- Stands between the upper end of a moving aluminium profile and the plate that closes it.
- The profile is 42 × 68 mm. Measured from its centre, it has four M5 threads at −4.5 and +8.5 mm front to back, and 15 mm to each side. Long screws come down through the plate into them.
- Close behind the profile stands a belt tensioner, reaching 13 mm above the profile's end. A screw from the plate draws it up, and that screw's nut takes 4.7 mm under the plate. At least 3 mm must remain for tensioning.
- A 3.5 mm cable comes down through the plate, 8.3 mm behind the centre. The connector on its end, 7 mm across, must pass too.
- A shock absorber on the plate pushes it upward with up to about 350 N, 44 mm behind the centre.
- In full view of the students.
- 40 are needed a year.

Height is what this part is for. The tensioner needs 13 mm, its nut 4.7 and the draw at least 3, together 20.7 mm. At 22 mm, 4.3 mm is left for tensioning.

The outline repeats the profile, 42 × 68 mm with 1.5 mm corners. It looks like part of the profile, and nothing juts out behind into the tensioner's path.

It is a solid block of 6061, milled in two set-ups. The absorber tries to tip the plate about its front edge, and solid metal gives that edge a firm seat. Hollowing the block would save about 100 g and cost machine time.

Four 5.5 mm holes let the M5 screws pass into the profile, so the same screws hold plate and cap. A 10 mm hole passes the cable and its 7 mm connector with room to spare.

The part in FreeCAD (millimetres):

```python
"""Top cap."""

import math
import FreeCAD as App
import Part
from FreeCAD import Vector

HEAD_FRONT = 48
PROFILE_D = 42
PROFILE_W = 68
PROFILE_EDGE = 1.5
PROFILE_X = HEAD_FRONT + 2 + PROFILE_D / 2  # the profile's centre, forward of the axis of the arm's drive pulley
SLOT_Y = 15
PORT_X = (-4.5, 8.5)
TOP_CAP_T = 22
CHAIN_PITCH = 20  # of the energy chain that brings the cable from the arm over to the plate
CHAIN_RISE, CHAIN_BOW, CHAIN_FALL = 27, (15, 17, 20, 23, 30, 23, 20, 17, 15), 5  # straight links up, the bends of the bow, straight links down
CHAIN_LEAN = [0] * CHAIN_RISE + [sum(CHAIN_BOW[:k]) for k in range(1, len(CHAIN_BOW))] + [180] * CHAIN_FALL  # both runs stand plumb
CHAIN_X = -39  # where the chain rises, behind the same pulley's axis
CHAIN_TOP_X = CHAIN_X + sum(CHAIN_PITCH * math.sin(math.radians(a)) for a in CHAIN_LEAN) - PROFILE_X
CLEARANCE = {3: 3.4, 4: 4.5, 5: 5.5, 6: 6.6, 10: 11}

PORTS = [(x, s * SLOT_Y) for x in PORT_X for s in (-1, 1)]
TOP_CAP_HOLES = [(x, y, CLEARANCE[5]) for x, y in PORTS] + [(CHAIN_TOP_X, 0, 10)]  # x, y, diameter

cap = Part.makeBox(PROFILE_D, PROFILE_W, TOP_CAP_T, Vector(-PROFILE_D / 2, -PROFILE_W / 2, 0))
cap = cap.makeFillet(PROFILE_EDGE, [e for e in cap.Edges if e.BoundBox.ZLength > TOP_CAP_T / 2])
cap = cap.cut([Part.makeCylinder(d / 2, TOP_CAP_T, Vector(x, y, 0)) for x, y, d in TOP_CAP_HOLES])

result = cap
Part.show(result)
```
